Please design the ring that closes the lower end of a vacuum bellows onto a lift shaft. Vacuum is inside the bellows, above the ring; air is below.

Heights are from the ring's lower face, on the shaft's axis. The 316L shaft has a land of 13.98 mm diameter from 0 to 1 mm, then a shoulder of 14.6 mm up to 2.5 mm. The bellows is 15 mm inside, 27 outside, of 0.1 mm 316L; its end diaphragm lies at 2.8 mm and is welded at its outer edge. A coupling sits 0.5 mm below the ring, and in an upward overrun the ring enters a 31 mm hole.

Air pressure pushes up with 35 N, over 3 million cycles. The vacuum side meets oxygen plasma at up to 100 °C, and no gap there may trap gas. 200 a year.

Both neighbours are 316L and get welded, so the cap is 316L, turned from bar. The lip and the seat on the shaft are cut in one chucking, which keeps the bellows true to the shaft.

The joint with the shaft decides the shape. A weld from the air side must go right through, or it leaves a crevice towards the vacuum. So the floor is only 1 mm thick where it meets the land; above it an 18 mm recess gives the shoulder 1.7 mm of room all round. The thin floor is strong enough: 35 N / (π x 14 x 1) is under 1 MPa of shear. Bending counts for more: taken at the bellows' mean diameter of 21 mm, the force has a lever of 3.5 mm about the land, and 6 x 35 x 3.5 / (π x 14 x 1²) is about 17 MPa, a tenth of the 170 MPa at which 316L yields.

Outside, a 23 mm neck rises to a lip at 2.8 mm. Its rim is 0.3 mm thick at 27 mm diameter, three times the bellows' sheet, so the two edges melt together evenly. In the 31 mm hole the cap keeps 2 mm of clearance all round.

CAD program (build123d, mm):

```python
"""Bellows cap."""

from build123d import *

UP = (0, 0, 1)
BELLOWS_OD = 27
LIP_T, LIP_NECK_D, LIP_H = 0.8, 23, 2.8
LIP_RIM_T, LIP_RIM_D = 0.3, 26  # three plies thick, the lip's rim melts together with the bellows' end diaphragm
LAND_D = 14
LAND_L = 1
CAP_RECESS_D = 18
ABOVE, BELOW = (Align.CENTER, Align.CENTER, Align.MIN), (Align.CENTER, Align.CENTER, Align.MAX)


def seats(points, outward):
    """Places on a face, with z along its outward normal."""
    return [Plane(origin=point, z_dir=outward).location for point in points]


def level(pattern, z, outward=UP, x=0, y=0):
    """A pattern of (x, y) about a centre, on a level face."""
    return seats([(x + u, y + v, z) for u, v in pattern], outward)


def bore(places, d, depth):
    """Through or flat-bottomed holes; a through thread is one at its major diameter."""
    with Locations(*places):
        Cylinder(d / 2, depth, align=BELOW, mode=Mode.SUBTRACT)


CENTRE = [(0, 0)]

with BuildPart() as cap:
    Cylinder(LIP_NECK_D / 2, LIP_H, align=ABOVE)
    with Locations((0, 0, LIP_H)):
        Cylinder(LIP_RIM_D / 2, LIP_T, align=BELOW)
        Cylinder(BELLOWS_OD / 2, LIP_RIM_T, align=BELOW)
    Hole(LAND_D / 2)
    bore(level(CENTRE, LIP_H), CAP_RECESS_D, LIP_H - LAND_L)

result = cap.part
```
